Inside a washing drone's lance, one tube carries the water from end to end. It runs through a threaded stainless fitting at each end, bored 8.2 mm, and is welded at the fittings' outer tips, which lie 978 mm apart. A separate aluminium jacket round it, held between the fittings, takes the bending and the knocks, so the tube sees mainly pressure: up to 276 bar at 13 L/min, or 42 L/min at low pressure, with cleaning agents in the water. Every gram counts, as it hangs far forward of the aircraft. The need is 100 a year.

The fittings' bores call for an 8 mm tube with 0.2 mm of play; what is left to settle is the material and the wall. I use seamless stainless steel 316, sawn to 978 mm so that its ends are flush with the fittings' tips. It welds to the stainless fittings, and a seamless tube has no long weld under pressure. It resists most cleaning agents, but hypochlorite, common in soft washing, can pit it, so the lance must be flushed with clean water straight after use.

With a 1 mm wall the bore is 6 mm. At 276 bar the stress at the bore is 27.6 × (4² + 3²) / (4² − 3²) = 99 MPa, about half the yield of 205. A thicker wall would add mass and narrow the bore.

At 13 L/min the water runs at 7.7 m/s and loses about 1 bar along the tube, which does not matter at 276. At 42 L/min it runs at 25 m/s and loses an estimated 9 bar, which the pump must add in soft washing. The jacket can't pass over the fittings, so it is already on when the second one is welded, and a passivating bath would attack its aluminium. The welded lance is therefore not dipped: its bore is filled with citric passivating solution, the welds at the tips are wiped with it, and both are rinsed.

The model, in CadQuery:

```python
"""Lance tube."""

import cadquery as cq

STUD = 12
SEAL_T = 2
PIPE_GRIP = STUD - SEAL_T
FEED_END = 225
COUPLING_L = 72
END_Z = (FEED_END + COUPLING_L - 2 * PIPE_GRIP, 1255)
LANCE_D = 8
LANCE_WALL = 1


def tube(d, wall, z0, z1):
    return (
        cq.Workplane("XY", origin=(0, 0, z0))
        .circle(d / 2)
        .circle(d / 2 - wall)
        .extrude(z1 - z0)
    )


result = tube(LANCE_D, LANCE_WALL, *END_Z)
```
